A small battery counter shows the repetitions on an exercise machine. It needs a housing on the outside of a 4 mm acrylic panel.

Origin: the panel's outer face, at the counter's centre; y is up. The counter's body is 66 × 140 mm and 11.5 thick, and lies against the panel. Its display part, 53.4 × 127.4 mm, stands out to 16 mm and must stay visible and within reach of a finger. The housing has to keep the counter in place, as it has no screws of its own.

The panel has 4 mm holes at x = 0, y = ±86, for 3.5 × 13 mm tapping screws from behind. A lead of two 2 mm cores leaves along the panel near x = −58, y = −84. Nobody should be able to open the housing from the front. It gets knocks, sweat and disinfectant. Quantity: 300 a year.

With the screws coming from behind, the front can stay closed and smooth. I mould the case in black ABS, 2.5 mm thick, in a simple tool that opens in one direction. At 300 a year that simplicity matters.

It is 122 × 198 mm and 18 mm high, with 2 degrees of draft and rounded edges. The front is sunk by 4 mm round the display. That puts the inside of the sunk face at 11.5 mm, where it holds the counter's body against the panel. The 54 × 128 mm window leaves 0.3 mm round the display, which stands 2 mm proud of the sunk face but 2 mm below the rim, out of the way of knocks.

Two bosses at y = ±86 have tapered holes of 2.9 to 2.6 mm. The screws pass 4 mm of panel and bite 9 mm deep.

A notch 8 × 6 × 3 mm in the back edge lets the lead out.

The model, in OpenSCAD:

```openscad
// Counter case.

$fn = 96;

COUNTER_SCREWS = [-86, 86];
CASE_H = 18;
CASE_WALL = 2.5;
CASE_SINK = 4;
EPS = 0.01;

// Hull of the child set on each corner centre of a rounded rectangle.
module rounded_rect(width, height, radius) {
    hull()
        for (x = [-1, 1], y = [-1, 1])
            translate([x * (width / 2 - radius), y * (height / 2 - radius), 0])
                children();
}

module lead_notch() {
    translate([-58 - 8 / 2, -84 - 6 / 2, -EPS])
        cube([8, 6, 3 + EPS]);
}

// Revolved corner with a drafted side and a filleted top edge;
// radius is taken at z = 0, below extends the side downwards.
module body_corner(radius, height, fillet, taper, below = 0) {
    steps = $fn / 4;
    arc_x = radius - (height - fillet) * tan(taper) - fillet / cos(taper);
    arc = [
        for (i = [0 : steps])
            let (a = taper + (90 - taper) * i / steps)
            [arc_x + fillet * cos(a), height - fillet + fillet * sin(a)]
    ];
    rotate_extrude()
        polygon(concat(
            [[0, -below], [radius + below * tan(taper), -below]],
            arc,
            [[0, height]]
        ));
}

module case_body(wall, below = 0) {
    sink_r = 4 + wall;
    sink_h = 2 * CASE_SINK;
    difference() {
        rounded_rect(122 - 2 * wall, 198 - 2 * wall, 14 - wall)
            body_corner(14 - wall, CASE_H - wall, 4 - wall, taper = 2, below = below);
        // sink
        translate([0, 0, CASE_H - CASE_SINK - wall])
            rounded_rect(92 + 2 * wall, 150 + 2 * wall, sink_r)
                cylinder(h = sink_h, r1 = sink_r, r2 = sink_r + sink_h * tan(3));
    }
}

module screws() {
    for (y = COUNTER_SCREWS)
        translate([0, y, 0])
            children();
}

module posts() {
    screws()
        cylinder(h = CASE_H - CASE_WALL + 0.5, r1 = 3.5, r2 = 3.8);
}

module pilots() {
    screws()
        translate([0, 0, -EPS])
            cylinder(h = CASE_H - CASE_WALL - 1 + EPS, r1 = 1.45, r2 = 1.3);
}

module window() {
    rounded_rect(54, 128, 4)
        cylinder(h = CASE_H, r = 4);
}

module case() {
    difference() {
        union() {
            difference() {
                case_body(0);
                case_body(CASE_WALL, below = EPS);
            }
            posts();
        }
        pilots();
        window();
        lead_notch();
    }
}

case();
```
